Inside an oil separator, helium carrying oil mist has to be spread along a glass-felt sleeve and pass outward through it, at about 220 cm³/s, 1.9 MPa and below 93 °C. The gas comes down through the vessel's steel head, which has a socket 12.1 mm wide and 6 mm deep for this part; below the head hang a 1.2 mm plate, the sleeve (12 mm bore, 36 mm outside, 136 mm long when free) and a second 1.2 mm plate, and this part must carry them and keep the sleeve squeezed by about 4 mm so that no gas slips past its ends. No flakes or rust may get into the gas, and 300 are needed each year.

One tube can both feed the gas and hold the sleeve. I saw it from stock 304 tube, 12 mm outside with a 3 mm wall. Stainless brazes into the head and needs no plating that could flake into the gas.

The length sets the squeeze. Of 140 mm, 6 go into the socket and 2.4 are taken by the plates, so 131.6 remain for a sleeve of 136. An M8 bolt and washer close the lower end; the washer stops on the tube, so the fitter can't crush the felt. The thick wall leaves 2 mm round that thread.

Eight 3 mm holes go right through, 12 mm apart and turned by 90° each time, which makes sixteen outlets. Together they have 113 mm², four times the bore's 28, so the gas slows from about 8 to 2 m/s as it enters the felt. The outermost holes are at least 17 mm from the plates, further than the 12 mm of felt, so the short way out is through the sleeve.

The model, in OpenSCAD:

```openscad
// Element core.

$fn = 96;
eps = 0.01;

CORE_D = 12;
CORE_WALL = 3;
CORE_L = 140;
CORE_THREAD = 14;
CORE_HOLES = [for (k = [0:7]) [30 + 12 * k, 90 * (k % 2)]];

module rod(d, z0, z1) {
    translate([0, 0, z0])
        cylinder(d = d, h = z1 - z0);
}

module core() {
    difference() {
        rod(CORE_D, 0, CORE_L);
        rod(CORE_D - 2 * CORE_WALL, -eps, CORE_L + eps);
        rod(8, -eps, CORE_THREAD);
        rod(6.8, -eps, CORE_THREAD + 4);
        for (p = CORE_HOLES)
            translate([0, 0, p[0]])
                rotate([0, 90, p[1]])
                    rod(3, -CORE_D, CORE_D);
    }
}

core();
```
